The microphone of a talking toy sits behind a hole at the back of its head. Motors and a speaker run in the same body, and their noise should reach the microphone as little as possible. Design the piece that holds it.

All lengths are along the hole's axis from the microphone's front face, outward positive.

- Microphone: a capsule 6 mm across and 2.7 mm long, with two wires at its rear.
- Head wall: from about 2.5 to 4.2 mm, with a 3.7 mm hole.
- Ribs in the two head shells form a round seat of 8 mm, from -2.75 to 1.05 mm, closed at both ends near its edge. The shells close on it from the sides.
- Sound from outside must reach the capsule by a path shut off from the inside of the head.
- No glue or screws; 100,000 a year.

A soft piece between capsule and ribs damps what comes through the shells, so it is moulded in TPE.

It is a cup with a spout. The cup is 8 mm outside and fills the seat. Its 5.9 mm bore is 0.1 mm smaller than the capsule and grips it. The cup's rear stays open for the wires. From end to end it measures 3.7 mm, which leaves 0.1 mm in the seat, so the ribs keep it in place once the shells are closed.

The spout, 3.6 mm across, goes through the wall and ends at 4.6 mm, about 0.4 mm proud of the head. Sound enters by its 2 mm bore, which widens to 4.6 mm at the capsule, and has no open way in from the inside of the head. A cone at the spout's foot stiffens it, so that it doesn't fold when it is laid in the hole. Its outer end is rounded by 0.4 mm.

The part in CadQuery (millimetres):

```python
"""Microphone sleeve. A cup round the capsule. Its spout leads the sound in, and shows as a dark nub at the back of the head."""

import math
import cadquery as cq

DRAFT = 0.6
TAPER = math.tan(math.radians(DRAFT))
MIC_D = 6
MIC_L = 2.7
SLEEVE_D = 8
SPOUT_D = 3.6
SPOUT_L = 4.6
SPOUT_BORE = 2


def cone(at, way, d, length, end=None):
    """A round boss or pin that starts at d and narrows by the draft, or runs to the diameter end."""
    end = d - 2 * TAPER * length if end is None else end
    return cq.Workplane(obj=cq.Solid.makeCone(d / 2, end / 2, length, cq.Vector(*at), cq.Vector(*way)))


sleeve = (
    cq.Workplane("XY", origin=(0, 0, -MIC_L))
    .circle(SLEEVE_D / 2)
    .extrude(MIC_L + 1)
    .cut(cq.Workplane("XY", origin=(0, 0, -MIC_L)).circle(MIC_D / 2 - 0.05).extrude(MIC_L))
    .union(cone((0, 0, 0), (0, 0, 1), SPOUT_D, SPOUT_L))
    .edges(">Z")
    .fillet(0.4)
    .union(cone((0, 0, 1), (0, 0, 1), SPOUT_D + 1.6, 0.8, SPOUT_D - 0.1))
    .cut(cq.Workplane("XY").circle(SPOUT_BORE / 2).extrude(SPOUT_L))
    .cut(cone((0, 0, 0), (0, 0, 1), MIC_D - 1.4, 1.5, SPOUT_BORE))
)

result = sleeve
```
